A robot's swinging arm ends in a solid bar 15 mm square. This is one half of the clamp that holds a badminton racket to it; an opposite half closes from behind on the plane through the grip's axis.

Distances run outward from the bar's end. The grip is eight-sided, 25 mm across flats, from 5 to 175 mm, followed by a 20 mm cone. Its axis is 18 mm below the bar's. Two hollow steel dowels, 6 mm across and 32 mm long, cross the bar centrally at −8 and −23 mm, with M4 bolts inside. Two M4 pinch bolts cross the joint at 160 mm, 19 mm above and below the grip's axis. Two 8 mm cable ties go round at 66 and 110 mm.

A runaway stop puts about 33 N m on the dowels in the plane of the swing. The racket must not fly out. Two a year, with rackets changed at the hall.

An eight-sided socket, a round back and an offset root would mean many set-ups on a mill. At two a year I print it in PA12 powder, standing on end, and ream the dowel holes in a jig.

The body is half a 34 mm cylinder, which leaves about 3.5 mm of wall at the grip's corners and a round seat for the ties. The socket stops the grip from turning. At the far end a 4 mm lip narrows to 20.5 mm: the cone passes, but the grip cannot fly out.

A tongue 8.5 mm thick and 22 mm high lies along the bar's side. With its opposite number, 23.5 mm away, it carries 33 N m as about 1,400 N, or 700 N per dowel. That presses the nylon with 14 MPa. The dowels take the bolts' pull, so the nylon needs no preload.

The half stops 0.5 mm short of the joint plane, so the pinch bolts can squeeze the grip. They pass through a wedge whose outer face lies 15 mm from that plane.

CAD program (build123d, mm):

```python
"""Front handle clamp. x runs out from the arm's swing axis: the bar ends at x = 168, and its axis lies at z = 22. The joint plane is y = 0, and this half lies toward -y."""

from build123d import *

X, Y, Z = Vector(1, 0, 0), Vector(0, 1, 0), Vector(0, 0, 1)
SIDES = (-1, 1)
MAST = 15
CLEAR = {2: 2.4, 3: 3.4, 4: 4.5, 5: 5.5}
ARM_H, ARM = 22, (14, 168)
RACKET_AT = 173
RACKET_H = 4
GRIP_FLATS = 25
GRIP_L = 170
CONE_D = 20
CONE_L = 45
CLAMP, CLAMP_D, CLAMP_GAP, CLAMP_CHEEK, CLAMP_CHEEK_H = (136, 347), 34, 0.5, 16, 22
CLAMP_ROOT_BOLTS, CLAMP_WEDGE = (145, 160), (285, 19, 27)
FRONT_WEDGE_T = 15
CLAMP_DOWEL_D = 6  # reamed in the arm and both cheeks
CLAMP_BOLTS = [(328, RACKET_H + s * 19) for s in SIDES]


def drill(at, way, d, depth):
    """A flat-ended hole in the piece that is being built."""
    add(Solid.make_cylinder(d / 2, depth, Plane(at, z_dir=way)), mode=Mode.SUBTRACT)


def outline(points, radius=0):
    """A sketch inside straight edges, with its corners rounded."""
    with BuildSketch() as sketch:
        area = sum(a[0] * b[1] - b[0] * a[1] for a, b in zip(points, [*points[1:], points[0]]))
        Polygon(*(points if area > 0 else points[::-1]), align=None)
        if radius:
            fillet(sketch.vertices(), radius)
    return sketch.sketch


def box_points(x0, x1, y0, y1):
    return [(x0, y0), (x1, y0), (x1, y1), (x0, y1)]


def grip_section():
    with BuildSketch() as sketch:
        RegularPolygon(GRIP_FLATS / 2, 8, major_radius=False, rotation=22.5)
    return sketch.sketch


def handle_clamp(wedge_t):
    """Half a socket for the grip, with a lip that keeps it in, a wedge for the pinch bolts, and a cheek that two sleeves dowel to the arm."""
    root, (wedge, low, high), top = ARM[1] + 1, CLAMP_WEDGE, ARM_H + CLAMP_CHEEK_H / 2
    with BuildPart() as part:
        with BuildSketch(Plane.YZ.offset(root)):
            with Locations((0, RACKET_H)):
                Circle(CLAMP_D / 2)
        extrude(amount=CLAMP[1] - root)
        with BuildSketch(Plane.XZ):
            add(outline([(root, RACKET_H), (root + 50, RACKET_H), (root + 50, RACKET_H + CLAMP_D / 2 - 2), (root + 15, top), (root, top)]))
        extrude(amount=-CLAMP_CHEEK)
        with BuildSketch(Plane.XZ.offset(-MAST / 2)):
            add(outline(box_points(CLAMP[0], root, top - CLAMP_CHEEK_H, top)))
        extrude(amount=MAST / 2 - CLAMP_CHEEK)
        with BuildSketch(Plane.XZ):
            add(outline([(wedge, RACKET_H - low), (CLAMP[1], RACKET_H - high), (CLAMP[1], RACKET_H + high), (wedge, RACKET_H + low)], 3))
        extrude(amount=-wedge_t)
        split(bisect_by=Plane.XZ.offset(-CLAMP_GAP), keep=Keep.BOTTOM)
        extrude(Plane((RACKET_AT, 0, RACKET_H), x_dir=Z, z_dir=X) * grip_section(), amount=GRIP_L, dir=X, mode=Mode.SUBTRACT)
        drill((RACKET_AT + GRIP_L, 0, RACKET_H), X, CONE_D + 0.5, CONE_L)
        for x in CLAMP_ROOT_BOLTS:
            drill((x, 0, ARM_H), Y, CLAMP_DOWEL_D, CLAMP_CHEEK)
        for x, z in CLAMP_BOLTS:
            drill((x, 0, z), Y, CLEAR[4], wedge_t)
    return part.part


result = mirror(handle_clamp(FRONT_WEDGE_T), Plane.XZ)
```
